Thirty oil tanks a year get a round cleaning opening of 250 mm in an end wall of 4 mm sheet, closed by a bolted cover. This piece stiffens the opening and takes the cover's six M12 × 30 bolts, evenly spaced on a circle of 290 mm; the cover is 12 mm thick, and its rubber gasket, 250 mm inside and 330 mm outside, is squeezed to 2.5 mm. The tank's underside is 175 mm below the opening's centre, and the joint must hold oil under about half a metre of head.

Thin sheet would bow between the bolts and let oil past the gasket, so the opening gets a stiff ring: 330 mm outside, 250 mm inside and 20 mm thick, in S355. It is laser cut, then drilled and tapped, and welded to the wall.

Its face matches the gasket all round. The radius of 165 mm keeps it 10 mm above the tank's underside.

The bolts reach 30 − 12 − 2.5 = 15.5 mm into the ring, more than their own diameter, and 4.5 mm of thread remain. The holes go right through the ring, which makes tapping easy. The tank's wall covers them behind but does not seal them: oil could creep between wall and ring and out along the threads. So the seam between ring and wall must be welded oil-tight all round the bore; a weld round the outside alone won't do.

The six bolts stand 145 mm apart. The 20 mm ring stays flat enough over that distance to press the gasket evenly.

CAD program (build123d, mm):

```python
"""Cleaning rim."""

import math
from collections import namedtuple
from functools import cache
from build123d import *

Z = Vector(0, 0, 1)
CLEAN_D = 250
CLEAN_RIM = 40
CLEAN_T = (20, 12)
COARSE = {5: 0.8, 8: 1.25, 10: 1.5, 12: 1.75, 16: 2, 20: 2.5, 24: 3, 30: 3.5, 36: 4, 48: 5}
POINT = math.tan(math.radians(31))  # rise of a drill's cone
Drilled = namedtuple("Drilled", "at along d depth tap pitch", defaults=(0, 0))  # tap: depth of the thread


def tapped(at, along, d, tap, depth=None, pitch=None):
    pitch = pitch or COARSE[d]
    return Drilled(at, along, d, depth or math.ceil(tap + 3 * pitch), tap, pitch)


def polar(r, degrees):
    return r * math.cos(math.radians(degrees)), r * math.sin(math.radians(degrees))


def drill_of(hole):
    r, core = hole.d / 2, (hole.d - hole.pitch) / 2
    side = [(r, 0), (r, hole.tap), (core, hole.tap), (core, hole.depth)] if 0 < hole.tap < hole.depth else [(r, 0), (r, hole.depth)]
    half = Face(Wire.make_polygon([(x, 0, z) for x, z in [(0, 0), *side, (0, hole.depth + side[-1][0] * POINT)]]))
    return Plane(origin=hole.at, z_dir=hole.along).location * Solid.revolve(half, 360, Axis.Z)


def ring(outside, inside, h):
    with BuildPart() as piece:
        with BuildSketch():
            Circle(outside / 2)
            if inside:
                Circle(inside / 2, mode=Mode.SUBTRACT)
        extrude(amount=h)
    return piece.part


def unit(solids, cuts=()):
    with BuildPart() as piece:
        for solid in solids:
            add(solid)
        for cut in cuts:
            add(drill_of(cut) if isinstance(cut, Drilled) else cut, mode=Mode.SUBTRACT)
    return piece.part


CLEAN_BOLTS = [polar((CLEAN_D + CLEAN_RIM) / 2, 60 * k) for k in range(6)]
RIM_HOLES = [tapped((*spot, CLEAN_T[0]), -Z, 12, CLEAN_T[0] + 1, CLEAN_T[0] + 1) for spot in CLEAN_BOLTS]


@cache
def make_cleaning_rim():
    return unit([ring(CLEAN_D + 2 * CLEAN_RIM, CLEAN_D, CLEAN_T[0])], RIM_HOLES)


result = make_cleaning_rim()
```
